Smooth glass must not slip or be scratched when a robot finger closes on it, and this part is the gripping surface of the finger's first segment. The segment is a PC-ABS body, 14.4 mm wide and 20.4 mm deep at the knuckle pivot, 13 by 15.5 mm at 29 mm above it; pivot heads in pockets 4.9 mm across corners, at the knuckle and at 32 mm up and 3 mm toward the palm, must stay reachable from both sides. The neighbouring finger is 4.9 mm away, the hand works dry and indoors, and 2,000 are needed a year.

Grip without scratches calls for a soft, clean rubber, so I use silicone. An addition-cure grade sets at 90 °C, which PC-ABS bears, and it is pressed straight onto the primed segment in a mould.

The layer is about 0.85 mm thick. Of this, 0.6 mm lies in a recess, which protects its edges from being rubbed up, and 0.25 mm stands proud, so that the object meets rubber before plastic. The gap to the next finger hardly changes.

On the palm side it covers roughly 7 to 23 mm above the knuckle. Both edges slant across the sides and stay about 4 mm or more from the pivots' centres, clear of their heads. Round the back the rubber closes in two strips above and below an oval window, so it holds by its shape as well as by the primer.

The part in CadQuery (millimetres):

```python
"""Finger sleeve."""

import math
import cadquery as cq

ROOT_R = 11.1
INNER_ROWS = [(-5, -9.9, 8.3, 7.1, 2.7, 2.9),
              (0, -ROOT_R, 9.3, 7.2, 2.7, 3), (6, -10.8, 9.8, 7.2, 2.7, 3), (11, -10.1, 9.5, 7.1, 2.7, 3), (17, -9.4, 8.4, 7, 2.7, 3),
              (24, -8.8, 6.8, 6.7, 2.8, 3.3), (29, -8.5, 7, 6.5, 2.9, 4.2), (37, -8.2, 8.4, 6.3, 3, 5)]
SLEEVE_BAND = [(-14, -1.8), (-11, -0.2), (0, 4.6, 30), (13, 8), (13, 19.8), (-12, 34.3)]
SLEEVE_OVAL = [(-14, 3.6), (-1, 11.4, 3.6), (-6, 22, 30), (-10, 32), (-14, 32)]
SLEEVE_BED, SLEEVE_PROUD = 0.6, 0.25


def outline(corners):
    """A closed outline through the corners, from a sharp one; a third number rounds that corner."""
    points = [cq.Vector(*c[:2]) for c in corners]
    wp = cq.Workplane("XZ").moveTo(*corners[0])
    for k in range(1, len(corners)):
        c, p = corners[k], points[k]
        if len(c) == 2:
            wp = wp.lineTo(*c)
            continue
        after = (k + 1) % len(points)
        a, b = points[k - 1] - p, points[after] - p
        u, v = a.normalized(), b.normalized()
        half = math.acos(u.dot(v)) / 2
        room = [side.Length * (0.49 if len(other) > 2 else 0.98) for side, other in ((a, corners[k - 1]), (b, corners[after]))]
        back = min(c[2] / math.tan(half), *room)
        r = back * math.tan(half)
        start, end = p + u * back, p + v * back
        middle = p + (u + v).normalized() * (r / math.sin(half) - r)
        wp = wp.lineTo(start.x, start.y).threePointArc((middle.x, middle.y), (end.x, end.y))
    return wp.close()


def even(rows, count):
    """Rows at even steps, on curves that pass through the given ones and never overshoot them."""
    steps = [math.hypot(b[0] - a[0], max(abs(v - u) for u, v in zip(a[1:4], b[1:4]))) for a, b in zip(rows, rows[1:])]
    rates = [[(v - u) / h for u, v in zip(a, b)] for a, b, h in zip(rows, rows[1:], steps)]
    slopes = [rates[0], *([2 * p * q / (p + q) if p * q > 0 else 0 for p, q in zip(a, b)] for a, b in zip(rates, rates[1:])), rates[-1]]
    out = []
    for i in range(count):
        s, k = i * sum(steps) / (count - 1), 0
        while k < len(steps) - 1 and s > steps[k]:
            s, k = s - steps[k], k + 1
        t, h = s / steps[k], steps[k]
        out.append([(1 + 2 * t) * (1 - t) ** 2 * a + t * (1 - t) ** 2 * h * p + t * t * (3 - 2 * t) * b + t * t * (t - 1) * h * q
                    for a, b, p, q in zip(rows[k], rows[k + 1], slopes[k], slopes[k + 1])])
    return out


def section(row, spans):
    """The outline of a row, as a back and a front half."""
    z, x0, x1, half, mid, back, front = row
    edges = []
    for deep, power in ((x0 - mid, back), (x1 - mid, front)):
        fine = []
        for k in range(401):
            t = k * math.pi / 400
            rise = math.sin(t) ** (2 / power) if 0 < k < 400 else 0
            out = half * math.copysign(abs(math.cos(t)) ** (2 / power), math.cos(t))
            fine.append(cq.Vector(mid + deep * rise, out, z))
        run = [0]
        for a, b in zip(fine, fine[1:]):
            run.append(run[-1] + (b - a).Length)
        points = [fine[0]]
        for k in range(1, spans):
            s = run[-1] * k / spans
            i = max(n for n, length in enumerate(run) if length <= s)
            points.append(fine[i] + (fine[i + 1] - fine[i]) * ((s - run[i]) / (run[i + 1] - run[i])))
        points.append(fine[-1])
        ways = [cq.Vector(way * math.copysign(run[-1] / spans, deep), 0, 0) for way in (1, -1)]
        edges.append(cq.Edge.makeSpline(points, tangents=ways, parameters=list(range(spans + 1)), scale=False))
    return cq.Wire.assembleEdges(edges)


def inner_skin(under, count=12, spans=10):
    """A smooth solid along z through the rows, lying `under` them by so much."""
    rows = even([(z, x0, x1, half, (x0 + x1) / 2, back, front) for z, x0, x1, half, back, front in INNER_ROWS], count)
    wires = []
    for k, row in enumerate(rows):
        a, b = rows[max(k - 1, 0)], rows[min(k + 1, count - 1)]
        inset = [way * under * min(math.hypot(1, (b[i] - a[i]) / (b[0] - a[0])), 1.5) for i, way in ((1, 1), (2, -1), (3, -1))]
        wires.append(section((row[0], *(v + d for v, d in zip(row[1:4], inset)), *row[4:]), spans))
    return cq.Workplane(obj=cq.Solid.makeLoft(wires))


def sleeve_zone():
    oval = outline(SLEEVE_OVAL).extrude(10, both=True)
    return outline(SLEEVE_BAND).extrude(10, both=True).cut(oval)


def make_finger_sleeve():
    return inner_skin(-SLEEVE_PROUD).intersect(sleeve_zone()).cut(inner_skin(SLEEVE_BED))


result = make_finger_sleeve()
```
